Parked, a trailed mower rests its nose on two bought screw jacks, each of which turns on an M20 stud through the 100 mm square front beam and is pinned either foot up or foot down; this part gives each jack its flat bearing face and its locking point. Taking the stud's axis as datum, the beam is centred on it in height and ends 35 mm outboard, the deck on the beam reaches 58 mm up, and the jack's swivel plate is 154 wide and 254 high with holes for a 20 mm locking pin at 55 mm to each side and 105 mm up and down, the pin's tip reaching 30 mm behind that plate. Each jack carries 5.9 kN, 40 mm in front of the bracket, and a side push of 0.6 kN at the ground, 660 mm below; 120 are needed a year.

The locking pin's tip needs free space behind the bracket, so its hole must clear the beam and the deck. The upper inner position does: it lies 105 mm up, above both. The outer side is not needed, so the plate ends flush with the beam.

The bracket is a flat 15 mm S355 plate, 115 × 264 mm, laser cut and welded to the beam and deck edge. It backs the swivel plate over its full height, so the overhung load presses on the plate instead of bending the stud alone.

The side push turns the jack with 0.6 × 0.66 = 0.4 kNm. At 118 mm from the stud the pin takes 3.3 kN, or 11 MPa on its 15 × 20 mm seat. Both holes are 20.5 mm. Turned over, the same plate fits the other side.

CAD program (CadQuery, mm):

```python
"""Jack bracket, drawn flat: x points outboard and y up. Origin on the jack's pivot; its pin goes in on the inner side."""

import cadquery as cq

JACK_PIN = (55, 105)
JACK_BRACKET_T = 15

x, z = JACK_PIN

# A flat plate, centred on z = 0.
result = (
    cq.Workplane("XY")
    .box(x + 60, 2 * z + 54, JACK_BRACKET_T)
    .translate((5 - x / 2, 0, 0))
    .edges("|Z")
    .fillet(20)
    .faces(">Z")
    .workplane(origin=(0, 0, 0))
    .pushPoints([(0, 0), (-x, z)])
    .hole(20.5)
)
```
